This closes the front of a drone's tilting camera and carries the camera module inside; 5,000 a year. Measure forward from the tilt axis. The housing ends at 5 mm, 31 mm wide and 29 high outside, 27.2 x 25.7 inside. An 8 g module mounts by two ears with Ø1.8 holes, whose front faces lie at 3 mm: one 9.5 mm to the drone's left and 8.5 up, the other diagonally opposite. Its Ø14 lens holder reaches 9.8 mm. A lens ring, Ø28.4 with a spigot Ø18 x 1.5, seats at 11.5 mm. Bearing and motor parts up to Ø12 about the tilt axis enter from both sides. Their Ø21 discs lie on the housing's sides, 31 mm apart, and reach 10.5 mm forward; they are fitted before this part. Dust must stay out, the module gives off 1 W, and gimbal motors have to swing the whole, so grams count.

Aluminium carries the module's 1 W to the outside and holds the lens steady at little mass. The shape goes from a rounded rectangle to a circle, which suits die casting in A380.

The outline starts at 30.6 x 29 mm and a 45° cone trims its corners to Ø28.6 at the face, just outside the lens ring. At the housing's full 31 mm the part would have no play between the two Ø21 discs, which stand 31 mm apart, and paint or casting tolerance could jam it, so each side comes in by 0.2 mm. The front wall is 1.6 mm, with an opening of Ø18.1 at its back that widens forward with the draft and takes the ring's spigot.

At the rear, a 1.2 mm long spigot enters the housing with about 0.1 mm all round for adhesive, which seals the joint. A Ø12.3 relief across the part clears the bearing and motor parts on the tilt axis. It breaks the joint on both sides, where adhesive must fill the gap.

Two bosses run back from the front wall to 3 mm, where the module's ears land. With an open corner behind each boss, the die's steel between boss and side wall would be only 0.4 to 0.9 mm thick and over 5 mm high, and would soon break. So the corner is filled, as far back as the spigot's end; this adds about 0.2 g in all. They are drilled and tapped M1.6 after casting, with 3.6 mm of thread in holes 4.8 mm deep, so the screws stay short of the face.

CAD program (CadQuery, mm):

```python
"""Camera front."""

import math
import cadquery as cq

CAMERA_HALF, CAMERA_HIGH, CAMERA_SEAM, CAMERA_FACE, CAMERA_WALL = 15.5, 29, -5, -11.5, 1.6  # seam, face and MODULE_EAR_Y count aft from the tilt axis, so minus is forward
IDLER_PILOT_D = 12
SPOT_X = 13.6
RING_D = 28.4
RING_SPIGOT_D = 18
MODULE_EARS = [(9.5, 8.5), (-9.5, -8.5)]
MODULE_EAR_Y = -3
EAR_HOLE_DEEP = 4.8


def slope(angle):
    return math.tan(math.radians(angle))


def drafted(half, high, z0, z1, draft, radius):
    """A rounded block that has its full size at z0 and narrows toward z1."""
    outline = cq.Sketch().rect(2 * half, 2 * high).vertices().fillet(radius)
    return cq.Workplane("XY", origin=(0, 0, z0)).placeSketch(outline).extrude(z1 - z0, taper=draft)


def peg(x, y, z0, z1, d, draft):
    """A boss or cored hole of diameter d at z0 that widens toward z1."""
    high = z1 - z0
    cone = cq.Solid.makeCone(d / 2, d / 2 + high * slope(draft), high, cq.Vector(x, y, z0), cq.Vector(0, 0, 1))
    return cq.Workplane(obj=cone)


def turned(points):
    """An outline of radius and z, revolved."""
    return cq.Workplane("XZ").polyline(points).close().revolve(360, (0, 0, 0), (0, 1, 0))


def front_body():
    start, end = -CAMERA_SEAM, -CAMERA_FACE
    body = drafted(CAMERA_HALF - 0.2, CAMERA_HIGH / 2, start, end, 2, 5)  # with play between the discs
    return body.intersect(turned([(0, start), (RING_D / 2 + 0.1 + end - start, start), (RING_D / 2 + 0.1, end), (0, end)]))


def camera_front_casting():
    """Built with z forward, from the pitch axis."""
    high = CAMERA_HIGH / 2 - CAMERA_WALL - 0.12
    casting = front_body()
    casting = casting.union(drafted(SPOT_X - 0.1, high, -CAMERA_SEAM, -CAMERA_SEAM - 1.2, 3, 3.4))  # spigot
    casting = casting.cut(front_room())
    for x, y in MODULE_EARS:
        casting = casting.union(peg(x, y, -MODULE_EAR_Y, -CAMERA_FACE - 1, 3.8, 2))
    casting = casting.cut(peg(0, 0, -CAMERA_FACE - 2, -CAMERA_FACE + 1, RING_SPIGOT_D + 0.1, 2))
    return casting.cut(cq.Workplane("YZ").circle((IDLER_PILOT_D + 0.3) / 2).extrude(20, both=True))  # clears the idler hub and the motor's screws


def front_room():
    high, end = CAMERA_HIGH / 2 - CAMERA_WALL - 1.3, -CAMERA_FACE - CAMERA_WALL
    room = drafted(SPOT_X - 1.3, high, -CAMERA_SEAM - 1.3, end, 3, 2.4)
    room = room.intersect(turned([(0, 0), (RING_D / 2 - 0.6 + end, 0), (RING_D / 2 - 0.6, end), (0, end)]))
    deep = end + 1 + MODULE_EAR_Y
    for x, y in MODULE_EARS:  # the corner behind each boss stays solid, since the die's steel there would be too thin
        s = math.copysign(1, x)
        corner = [(x - 1.6 * s, y), (x, y - 1.6 * s), (20 * s, y - 1.6 * s), (20 * s, 20 * s), (x - 1.6 * s, 20 * s)]
        room = room.cut(
            cq.Workplane("XY", origin=(0, 0, end + 1))
            .polyline(corner)
            .close()
            .offset2D(deep * slope(3), "intersection")
            .extrude(-deep, taper=3)
        )
    return room


ear_holes = (
    cq.Workplane("XY", origin=(0, 0, -MODULE_EAR_Y))
    .pushPoints(MODULE_EARS)
    .circle(1.6 / 2)
    .extrude(EAR_HOLE_DEEP)
)
front = camera_front_casting().cut(ear_holes)

result = front
```
